Along each edge of an aircraft's flat aluminium deck run up to five signal leads, 4 mm thick except for the second from below, which is 3 mm, stacked one above the other with their centres 16, 21, 26, 31 and 36 mm above the deck and 13 mm in from its edge. The part holds this stack upright against vibration and must let single leads be added or taken out from above without unplugging them; the deck may not be drilled for it, and eight are needed a year.

With no holes allowed, the clip has to be glued, so it needs a foot. Mine is 20 × 17.5 mm and 3 mm thick. It reaches 12 mm outward from the leads, 1 mm short of the deck's edge, and 5.5 mm inward.

An upright slot, 4.6 mm wide, keeps the five leads in one column, with 0.3 mm of play on each side of the 4 mm ones. It opens at the top through a 3 mm slit. A 4 mm lead has to be pressed through that, and can't shake out again. The 3 mm lead lies under three of them. A lower lead comes out after those above it, and none has to be unplugged.

The cheeks beside the slot are 3.2 mm thick and stand free over the upper 29 mm of the clip, so they can give a little as a lead goes in. PA12 bends that far without cracking. At eight a year I print the clip in nylon powder, which needs no mould for the narrow slit over the wider slot.

The part in build123d (millimetres):

```python
"""Lead clip. Stands on the deck; the signal leads go in through its slit."""

from build123d import *

MID = 405
BUS_Z = 58
BUS_PITCH = 5
BAR = 40
TOP = MID + BAR / 2
DECK_T = 2
DECK = TOP + DECK_T
LOOM_Z = [MID + BUS_Z - BUS_PITCH * k for k in range(5)]
SIGNAL_D = 4


def block(xs, ys, zs):
    return Solid.make_box(abs(xs[1] - xs[0]), abs(ys[1] - ys[0]), abs(zs[1] - zs[0]), Plane((min(xs), min(ys), min(zs))))


top = LOOM_Z[0] - DECK + 7
with BuildPart() as clip:
    with BuildSketch(Plane.YZ):
        Rectangle(11, top, align=(Align.CENTER, Align.MIN))
        with Locations((0, LOOM_Z[2] - DECK)):
            SlotCenterToCenter(LOOM_Z[0] - LOOM_Z[-1], SIGNAL_D + 0.6, rotation=90, mode=Mode.SUBTRACT)
        with Locations((0, top)):
            Rectangle(SIGNAL_D - 1, 12, mode=Mode.SUBTRACT)
    extrude(amount=10, both=True)
    add(block((-10, 10), (-5.5, 12), (0, 3)))

result = clip.part
```
